Behind the body of a spring-loaded locating pin, this piece closes the bore, carries the rear end of the spring and stops the moving sleeve. Datum: the body's rear face and the bore's axis.

- The sleeve, 24.96 mm in diameter with an end ring from 22 to 23.96 mm, enters by 19 mm and must stop there.
- The spring, 20.2 mm outside, bears 54 mm behind the datum with up to 111 N. It is slender and must be kept from buckling.
- Two M5 x 16 screws, 20 mm either side of the axis, with 8.8 x 1.6 mm washers. They need at least 9 mm of thread in the body.
- Two switch slots open in the body's end at 45° to the screw line, their floors 17.5 mm from the axis. The switches must not slide out there.
- Free length behind the body: 80 mm. Keep it light, as a robot carries it.
- 1,200 a year.

Low mass and a small load point to aluminium 6061-T6. The cap is turned from 50.8 mm bar, and its flange is milled to a diamond.

Two bores do the work. The first is 26 mm across and 19 mm deep. Its shoulder stops the sleeve. Nothing but the screws centres the cap, and in their 5.5 mm holes they can shift it 0.25 mm. The sleeve has 0.52 mm of room a side, so it still clears. Behind the shoulder a 21 mm pocket guides the spring for 35 mm, down to a 3 mm floor.

The tube is 30 mm outside, which leaves 0.6 mm beside the washers. The flange is 5 mm thick, so the screws engage 16 - 1.6 - 5 = 9.4 mm. At 45° it reaches 18.7 mm from the axis and covers the slots' floors by 1.2 mm, enough to stop a switch.

The model, in OpenSCAD:

```openscad
// Cap.

$fn = 96;

STROKE = 50;
BODY_L = 79;
LEAD_IN = 0.5;  // chamfer on the mouths of both bores
M5_CLEAR = 5.5;
SPIGOT_L = 3;
SLEEVE_L = 45;
POCKET = 21;  // guides the spring, in sleeve and cap
CAP_D = 30;
CAP_L = 57;
FLANGE_D = 50.8;  // the flange's ends keep the round of the 2 inch bar
FLANGE_W = 36;
FLANGE_T = 5;
FLANGE_FLAT = 15;
FLANGE_ANGLE = 40;
CAP_SCREWS = [-20, 20];
CAP_BORE = 26;
CAP_FLOOR = 3;
CAP_STOP = SPIGOT_L + SLEEVE_L + STROKE - BODY_L;  // the shoulder that ends the stroke

eps = 0.01;

// The diamond that is cut across the cap's round flange.
module flange_outline() {
    x = FLANGE_FLAT / 2;
    y = FLANGE_W / 2;
    point = x + y / tan(FLANGE_ANGLE);
    polygon([[point, 0], [x, y], [-x, y], [-point, 0], [-x, -y], [x, -y]]);
}

module flange() {
    linear_extrude(FLANGE_T)
        difference() {
            intersection() {
                flange_outline();
                circle(d = FLANGE_D);
            }
            for (x = CAP_SCREWS)
                translate([x, 0])
                    circle(d = M5_CLEAR);
        }
}

// The stepped bore, with a chamfer on each mouth.
module bores() {
    rotate_extrude()
        polygon([
            [0, -eps],
            [CAP_BORE / 2 + LEAD_IN + eps, -eps],
            [CAP_BORE / 2, LEAD_IN],
            [CAP_BORE / 2, CAP_STOP],
            [POCKET / 2 + LEAD_IN, CAP_STOP],
            [POCKET / 2, CAP_STOP + LEAD_IN],
            [POCKET / 2, CAP_L - CAP_FLOOR],
            [0, CAP_L - CAP_FLOOR]
        ]);
}

module cap() {
    difference() {
        union() {
            flange();
            cylinder(d = CAP_D, h = CAP_L);
        }
        bores();
    }
}

cap();
```
